Inside a sealed camera barrel on an outdoor robot, a bracket holds the camera to the rear cap, so that both slide out together. From the cap's inner face, the camera's body begins at 36 mm and is up to 107 mm long. Its flat underside lies 25 mm below the barrel's axis and has M3 threads on the centre line at 52 and 102 mm. The cap has two M3 threads, 24 mm apart and 5 mm below the axis. The bore is 88 mm round with flats 82 mm apart. The camera weighs 300 g and is shaken at up to 3 g; cables leave from its side and top. Needed: 400 a year.

Two flat faces at a right angle are all that is needed, so the sled is one strip of 2 mm aluminium 5052-H32, laser-cut and folded once. This alloy bends at a radius equal to its thickness without cracking. Tumbling takes off the edges that could cut a cable.

The strip is 44 mm wide. At its depth in the bore there is room for about 69 mm, so it slides in freely. The long leg runs 116 mm, past the front camera screw; the longer camera simply overhangs it. The short leg is 34 mm high and meets the cap's two threads. About 34 mm stays free between it and the camera, where slack cable can lie, and no part of the sled stands beside or above the camera, where the plugs are.

At 3 g the camera pulls with 8.8 N some 90 mm from the cap, which is 0.8 N m. On a section of 44 × 2² / 6 = 29 mm³ that gives 27 MPa, well within the sheet's strength. All holes are 3.4 mm, leaving a little play to line up the camera.

The model, in CadQuery:

```python
"""Camera sled. x runs from the cap's inner face, z up from the strip's underside, which lies 27 mm below the barrel's axis."""

import cadquery as cq

CAMERA_FEET = (52, 102)
SLED_FEET = (-12, 12)
LENGTH, WIDTH, HEIGHT = 116, 44, 34
T = 2
BEND = 2 * T  # outer radius; the inner one is T
FOOT_HOLE = 3.4

# folded strip
sled = (
    cq.Workplane("XZ")
    .moveTo(0, HEIGHT)
    .lineTo(0, BEND)
    .tangentArcPoint((BEND, 0), relative=False)
    .lineTo(LENGTH, 0)
    .lineTo(LENGTH, T)
    .lineTo(BEND, T)
    .tangentArcPoint((T, BEND), relative=False)
    .lineTo(T, HEIGHT)
    .close()
    .extrude(WIDTH / 2, both=True)
)

camera_holes = (
    cq.Workplane("XY")
    .pushPoints([(x, 0) for x in CAMERA_FEET])
    .circle(FOOT_HOLE / 2)
    .extrude(T)
)
sled_holes = (
    cq.Workplane("YZ", origin=(0, 0, 22))
    .pushPoints([(y, 0) for y in SLED_FEET])
    .circle(FOOT_HOLE / 2)
    .extrude(T)
)

result = sled.cut(camera_holes).cut(sled_holes)
```
